Each of a battery tester's eight channels has a sprung probe under the cell, and this part guides its plunger and takes 3 A from it to a wire tag; 24,000 are needed a year. Heights count from the top of the 1.5 mm rail that carries the probe. The plunger's piston, 7.74 mm across and 6 mm long, has its underside at +0.5 mm and must stop after 9 mm of downward travel. A contact ring in its groove is made for a 7.8 mm bore. A 6.6 mm spring, 4 to 10 N, stands at -18 mm on the 1 mm thick, 6.7 mm wide flange of an insulating bush with a 4.08 mm press-fit sleeve. A collar above the rail, which also stops the plunger at +6.5 mm, and thin nuts that hold the tag below it, down to -7 mm, are all threaded M10 x 0.75. A steel ledge lies at -25.5 mm.

The barrel is bearing, conductor and spring housing at once. I turn it from free-cutting C360 brass and gold plate it, since the contact ring slides on its bore and has to find a clean surface.

All bores narrow from the top down, so they are cut from one end. The 7.8 mm bore is 15 mm deep: 6 for the piston and 9 for its travel. There it steps down to 7 mm, and the step stops the plunger. The 7 mm well leaves the spring 0.2 mm a side. A 1.5 mm floor with a 4 mm hole grips the bush.

One M10 x 0.75 thread runs from the top to -9 mm and serves collar and nuts. Below it the outside drops to 9 mm, so the nuts slip on freely.

The thinnest threaded section, about 9.08 mm outside and 7.8 inside, still has 17 mm² of brass: 3 / 17 = 0.18 A/mm², too little to warm it.

The part in OpenSCAD (millimetres):

```openscad
// Probe barrel.

$fn = 96;

PROBE_TRAVEL = 9;
PROBE_THREAD = 10;
PLUNGER_BORE = 4;
BARREL_TOP = 6.5;
BARREL_BORE = 7.8;
PISTON_L = 6;
PISTON_Z = BARREL_TOP - PISTON_L;
BARREL_STOP = PISTON_Z - PROBE_TRAVEL;
BARREL_D = 9;
BARREL_THREAD_END = -9;
BARREL_CHAMFER = 0.3;
BARREL_WELL = 7;
BARREL_FLOOR = -19;
BARREL_END = -20.5;
BORE_CHAMFER = 0.2;  // chamfer at the mouths of bores

// The half section of a round piece, from [diameter, height] corners.
module half_section(corners) {
    polygon([for (c = corners) [c[0] / 2, c[1]]]);
}

rotate_extrude()
    half_section([
        [PLUNGER_BORE, BARREL_END],
        [BARREL_D - 2 * BARREL_CHAMFER, BARREL_END],
        [BARREL_D, BARREL_END + BARREL_CHAMFER],
        [BARREL_D, BARREL_THREAD_END - 1],
        [PROBE_THREAD, BARREL_THREAD_END],
        [PROBE_THREAD, BARREL_TOP - 0.5],
        [BARREL_D, BARREL_TOP],
        [BARREL_BORE + 2 * BORE_CHAMFER, BARREL_TOP],
        [BARREL_BORE, BARREL_TOP - BORE_CHAMFER],
        [BARREL_BORE, BARREL_STOP],
        [BARREL_WELL, BARREL_STOP],
        [BARREL_WELL, BARREL_FLOOR],
        [PLUNGER_BORE, BARREL_FLOOR]
    ]);
```
